This is the outer side panel of a tracked demolition machine's equipment bay; we build 30 machines a year. Take x from mid-length, forward negative, and z from the ground.

The panel joins the bay's floor at z = 316, two ribs at x = ±260 and the end walls, whose outer faces are at x = ±694. Outrigger brackets begin at x = ±767. A deck cover's skirt comes down on the panel's top at z = 598, 377 to 380 from the machine's centreline; the panel's inner face is at 385.2.

A flush hatch of 308 × 196 with 22 mm corners, centred at x = 0, z = 446, gives access to the valves. It is screwed to two tabs, which are welded behind the panel at the opening's ends and lap it by 27 mm.

Cooling air needs at least 240 cm² round x = -514, z = 447, and 120 cm² round x = 481, z = 466. Stones over 12 mm must stay out. Rubble and door frames will hit the panel.

The panel takes knocks, so it is 4.76 mm S355, laser cut and bent once. The top edge turns inward with a 6 mm inside radius and a 30 mm flange. The flange stiffens the long edge and gives the cover's skirt a flat seat at z = 598.

Air passes through slots of 25 × 10 mm, narrow enough for the stones. There are 9 × 13 in front, 267 cm², and 12 × 5 behind, 137 cm². Webs of 6 mm remain between slots, more than the plate's thickness. Both fields keep clear of the ribs.

The hatch opening is 312 × 200 mm with 24 mm corners, which leaves 2 mm all round. Beyond the end walls the panel runs on as two lower ears to x = ±752, 15 mm short of the brackets; each has a slot of 100 × 26 mm.

CAD program (FreeCAD, mm):

```python
"""Far panel, on the right as one faces forward. Drawn lying down: x is along the machine, y is the height from the ground, and the inner face is at z = 0 with the outside toward -z."""

import math
import FreeCAD as App
import Part
from FreeCAD import Vector

T5 = 4.76
LENGTH = 1394
SHELF_Z = 316
PANEL_TOP = 598
EAR_X, EAR_TOP, EAR_SLOT = 752, 503, (717, 397)
GRILLE_PITCH, GRILLE_SLOT = (31, 16), (25, 10)
GRILLES = [((-514, 447), 9, 13), ((481, 466), 12, 5)]
HATCH = (312, 200)
HATCH_Z = 446


def line(a, b):
    return Part.LineSegment(a, b).toShape()


def arc(a, middle, b):
    return Part.Arc(a, middle, b).toShape()


def plate(edges):
    """A plate as thick as the sheet, from its outside to its inner face."""
    return Part.Face(Part.Wire(edges)).extrude(Vector(0, 0, T5))


def outline(corners):
    """A plate through corners (x, y), or (x, y, radius) where they are rounded. Rounded corners are square ones."""
    points = [Vector(c[0], c[1], -T5) for c in corners]
    rounds = []
    for i, (corner, p) in enumerate(zip(corners, points)):
        radius = corner[2] if len(corner) == 3 else 0
        back = (points[i - 1] - p).normalize() * radius
        ahead = (points[(i + 1) % len(points)] - p).normalize() * radius
        rounds.append((p + back, p + (back + ahead) * (1 - math.sqrt(0.5)), p + ahead, radius))
    edges = []
    for i, (start, middle, end, radius) in enumerate(rounds):
        edges.append(line(rounds[i - 1][2], start))
        if radius:
            edges.append(arc(start, middle, end))
    return plate(edges)


def pad(width, height, radius, at):
    x, y = at
    w, h = width / 2, height / 2
    return outline([(x - w, y - h, radius), (x + w, y - h, radius), (x + w, y + h, radius), (x - w, y + h, radius)])


def slot(length, width, at, angle=0):
    x, y = at
    r, c = width / 2, (length - width) / 2
    a, b = Vector(x - c, y - r, -T5), Vector(x + c, y - r, -T5)
    d, e = Vector(x + c, y + r, -T5), Vector(x - c, y + r, -T5)
    shape = plate([
        line(a, b),
        arc(b, Vector(x + c + r, y, -T5), d),
        line(d, e),
        arc(e, Vector(x - c - r, y, -T5), a),
    ])
    shape.rotate(Vector(x, y, 0), Vector(0, 0, 1), angle)
    return shape


def flange(x, top, radius, length):
    """A square bend along the top edge and the flange after it."""
    def at(y, z):
        return Vector(-x, y, z)

    s = math.sqrt(0.5)
    outer = radius + T5
    profile = Part.Wire([
        arc(at(top, -T5), at(top + outer * s, radius - outer * s), at(top + outer, radius)),
        line(at(top + outer, radius), at(top + outer, radius + length)),
        line(at(top + outer, radius + length), at(top + radius, radius + length)),
        line(at(top + radius, radius + length), at(top + radius, radius)),
        arc(at(top + radius, radius), at(top + radius * s, radius - radius * s), at(top, 0)),
        line(at(top, 0), at(top, -T5)),
    ])
    return Part.Face(profile).extrude(Vector(2 * x, 0, 0))


radius, x = 6, LENGTH / 2
top = PANEL_TOP - T5 - radius
half = [(EAR_X, SHELF_Z, 3), (EAR_X, EAR_TOP, 40), (x, EAR_TOP, 10), (x, top)]
panel = outline(half + [(-c[0], *c[1:]) for c in half[::-1]])

holes = [slot(100, 26, (side * EAR_SLOT[0], EAR_SLOT[1]), 90) for side in (1, -1)]
holes.append(pad(*HATCH, 24, (0, HATCH_Z)))
for centre, columns, rows in GRILLES:
    for i in range(columns):
        for j in range(rows):
            spot = (centre[0] + (i - (columns - 1) / 2) * GRILLE_PITCH[0],
                    centre[1] + (j - (rows - 1) / 2) * GRILLE_PITCH[1])
            holes.append(slot(*GRILLE_SLOT, spot))
panel = panel.cut(holes)

result = panel.fuse(flange(x, top, radius, 30)).removeSplitter()
Part.show(result)
```
